A servo motor drives a ball screw through a toothed belt. This piece holds the motor above the screw's bearing housing and sets the belt's tension. Datum: the screw's axis on the housing's outer face.

- Housing: four M6 threads at ±32 mm across and ±20 mm in height.
- A bearing retainer, 52 mm across, stands out of that face by 9.5 mm with its screw heads.
- The pulleys begin 11 mm from the face.
- Motor: 1.8 kg, on the housing's side; pilot 50 mm, four M5 screws on a 49.5 mm square.
- Centre distance 142.5 mm, adjustable by 1 mm either way.
- A belt guard, 86 mm wide inside, is held by M4 screws from both sides, 85 and 142.5 mm up.
- 20 a year.

Everything lies in one plane between housing and pulleys, so a flat plate does it. I cut it by laser from 6061-T6 and then bore the motor's seat on the mill, because the pilot needs a truer fit than a cut edge gives.

At 8 mm thick it leaves 3 mm to the pulleys. That is also enough for M5 threads through the plate and for M4 threads in its edges, with 2 mm of metal on each side. The edges are 86 mm apart, the guard's inner width.

A 55 mm hole lets the retainer stand through with 1.5 mm all round. The four M6 holes are slots with 2 mm of travel: loosen the screws, push the plate up, tighten. The plate runs 36 mm past both axes, and it is anodised.

The model, in CadQuery:

```python
"""Motor plate. Slides on its slots, clear of the bearing retainer, to tension the belt.

The origin lies on the screw's axis in the face toward the pulleys, 8 mm out from the housing. y points up to the motor's axis,
and z back to the housing, so the motor's seat opens on the motor's side.
"""

import math
import cadquery as cq

BOTH = (-1, 1)
PITCH = {3: 0.5, 4: 0.7, 5: 0.8, 6: 1, 8: 1.25, 10: 1.5, 12: 1.75}
CORE = {3: 2.5, 4: 3.3, 5: 4.2, 6: 5, 8: 6.8, 12: 10.2}
CLEAR = {3: 3.4, 4: 4.5, 5: 5.5, 6: 6.6, 8: 9, 10: 11, 12: 13.5}
RETAINER_D = 52
PULLEY_TEETH = 28
BELT_L = 425
BELT_CENTRES = (BELT_L - 5 * PULLEY_TEETH) / 2
MOTOR_PILOT = 50
MOTOR_GRID = 49.5
MOTOR_PLATE_W, MOTOR_PLATE_T, MOTOR_PLATE_END, MOTOR_PLATE_GRID = 86, 8, 36, (64, 40)
GUARD_SCREWS = (85, BELT_CENTRES)
LEAD_IN = 0.5


def tapped(plane, points, m, depth):
    """Blind tapped holes that run along the plane's -z, each with its core beyond the thread."""
    core = cq.Workplane(plane).pushPoints(points).circle(CORE[m] / 2).extrude(-(depth + math.ceil(3 * PITCH[m])))
    thread = cq.Workplane(plane).pushPoints(points).circle(m / 2).extrude(-depth)
    return core.union(thread)


plate = (
    cq.Workplane("XY", origin=(0, -MOTOR_PLATE_END, 0))
    .box(MOTOR_PLATE_W, BELT_CENTRES + 2 * MOTOR_PLATE_END, MOTOR_PLATE_T, centered=(True, False, False))
    .edges("|Z")
    .fillet(4)
    .copyWorkplane(cq.Workplane("XY", origin=(0, 0, MOTOR_PLATE_T)))
    .circle(RETAINER_D / 2 + 1.5)
    .rarray(*MOTOR_PLATE_GRID, 2, 2)
    .slot2D(2 + CLEAR[6], CLEAR[6], 90)
    .cutThruAll()
    # A bored seat that opens upward, with its lead-in.
    .center(0, BELT_CENTRES)
    .cskHole(MOTOR_PILOT, MOTOR_PILOT + 2 * LEAD_IN, 90)
    .rarray(MOTOR_GRID, MOTOR_GRID, 2, 2)
    .hole(5)
)

for s in BOTH:
    edge = cq.Plane(origin=(s * MOTOR_PLATE_W / 2, 0, MOTOR_PLATE_T / 2), xDir=(0, 1, 0), normal=(s, 0, 0))
    plate = plate.cut(tapped(edge, [(y, 0) for y in GUARD_SCREWS], 4, 11))

result = plate
```
